Inside each fork of a pallet truck a rod pushes the load roller's arm down as the truck lifts. You design the rod's long middle piece. Distances run along the rod from the centre of the arm's pin; the heel's pin is at 818 mm.

At the arm end, two 20 mm thick eyes flank the rod, with their inner faces 56 mm apart, and reach back to 80 mm. The 20 mm pin runs across between them. At the heel end a round bar, 20 mm thick and threaded at its far end, begins at 661 mm on the rod's axis. A lock nut on it starts at 723 mm and needs 15 mm to run back. The thrust is 23 kN, never a pull worth counting. The fork's deck leaves 12 mm above the axis, and a rib leaves 38 mm to one side. 600 a year.

A long rod in compression fails by buckling, and here height is scarce: 12 mm above the axis allows a plate 20 mm thick. I make it 40 mm wide. Bending up and down, its 26,700 mm⁴ would buckle at about 80 kN over 818 mm between pins, 3.5 times the thrust. Plain compression is only 29 MPa.

At the arm end it widens to 56 mm to fill the space between the eyes, and narrows again between 90 and 130 mm with 30 mm radii. It starts at 20 mm, clear of the pin.

At the heel it ends at 701 mm, which leaves the nut 22 mm. A slot 20 mm wide and 40 mm deep takes the round bar, so two long seams on each face join them and the bar lies on the axis.

The outline is flat, so a laser cuts it complete from S355 plate.

The part in CadQuery (millimetres):

```python
"""Push rod. From the arm's pin towards the heel; the threaded end is welded into its slot."""

import math
import cadquery as cq

LINK = 20
LUG = 12
PIVOT_Y = -43
CRANK_Z = 112
CRANK_LEVER = 70.5
CRANK_LEAN = 38
ARM_AT = (-829, 34)
ARM_LEVER = 34
ARM_LEAN = 20
ROLLER_W = 93
ROLLER_SPACER = 2
ARM_W = ROLLER_W + 1 + 2 * (ROLLER_SPACER + LUG)
CRANK_PIN = (CRANK_LEVER * math.sin(math.radians(CRANK_LEAN)), -CRANK_LEVER * math.cos(math.radians(CRANK_LEAN)))
ARM_PIN = (ARM_LEVER * math.sin(math.radians(ARM_LEAN)), ARM_LEVER * math.cos(math.radians(ARM_LEAN)))
ROD_HEEL = (PIVOT_Y + CRANK_PIN[0], CRANK_Z + CRANK_PIN[1])
ROD_TIP = (ARM_AT[0] + ARM_PIN[0], ARM_AT[1] + ARM_PIN[1])
ROD_L, ROD_W, ROD_H = math.dist(ROD_HEEL, ROD_TIP), 40, 20
YOKE_W, YOKE = ARM_W - 2 * (LUG + 1 + LINK), (20, 80)  # the rod's wide end carries an eye beside each arm cheek: width, and from where to where
ROD_CLEAR = 60
ROD_END_L, ROD_THREAD, ROD_SLOT = 100, (20, 1.5, 55), 40  # thread, pitch, length
ROD_END_AT = ROD_L - ROD_CLEAR + 3 - ROD_END_L


def both_sides(*corners):
    """The right half of an outline, followed by its mirror image."""
    return [*corners, *[(-x, y) for x, y in reversed(corners)]]


end = ROD_END_AT + ROD_SLOT
rod = (
    cq.Workplane("XY")
    .polyline(
        both_sides(
            (YOKE_W / 2, YOKE[0]),
            (YOKE_W / 2, YOKE[1] + 10),
            (ROD_W / 2, YOKE[1] + 50),
            (ROD_W / 2, end),
            (ROD_THREAD[0] / 2, end),
            (ROD_THREAD[0] / 2, ROD_END_AT),
        )
    )
    .close()
    .extrude(ROD_H / 2, both=True)
)

# the shoulders between yoke and shank
rod = (
    rod.edges("|Z")
    .edges(cq.selectors.BoxSelector((-YOKE_W, YOKE[1], -ROD_H), (YOKE_W, YOKE[1] + 60, ROD_H)))
    .fillet(30)
)

# the outer corners of the slotted end
rod = rod.edges("|Z and >Y").edges("<X or >X").fillet(3)

result = rod
```
